- Function: anchors one end of a deck chair's cloth seat, with no fastener, so that the cloth comes off by hand for washing.
- The cloth is 1 mm thick and 310 mm wide. It ends in a sewn pocket that can open to a 39 mm circle.
- The pocket passes between two round bars, 24 in diameter with centres 34 apart. This part goes in from the side, behind them, and must not pull back through.
- Side rails stand 321 mm apart at the front of the chair and 365 mm at the head. They reach 17 mm behind the bars' centreline and must keep the part from sliding out while the cloth is tight.
- Cloth pull: up to 780 N, spread over its width.
- Two per chair, alike, so 6,000 a year. They meet damp cloth, sand and salt.

A plain round rod does the whole job. The gap between the bars is 10 mm, so a 24 mm rod is 2.4 times too thick to follow the cloth. It still slides easily into a pocket that opens to 39 mm. Pulled tight, it rests on both bars along the cloth's full width, so it hardly bends.

In that position its centre lies about 19 mm behind the bars' centreline. The rails then overlap its ends by about 10 mm and hold it in. With the cloth slack it can be drawn back past them and slid out.

The length is 318 mm. That leaves 1.5 mm at each end between the front rails and supports all 310 mm of cloth, and the same rod serves the wider head end. It is acacia, sawn from 24 mm rod, with 1 mm chamfers so that the ends do not catch the pocket.

The part in FreeCAD (millimetres):

```python
"""Dowel."""

import FreeCAD as App
import Part
from FreeCAD import Vector

END_CHAMFER = 1
DOWEL_D, DOWEL_L = 24, 318

half = Part.makeCylinder(DOWEL_D / 2, DOWEL_L / 2)
end_edges = [e for e in half.Edges if e.BoundBox.ZMin > DOWEL_L / 4]
half = half.makeChamfer(END_CHAMFER, end_edges)

result = half.fuse(half.mirror(Vector(0, 0, 0), Vector(0, 0, 1)))
Part.show(result)
```
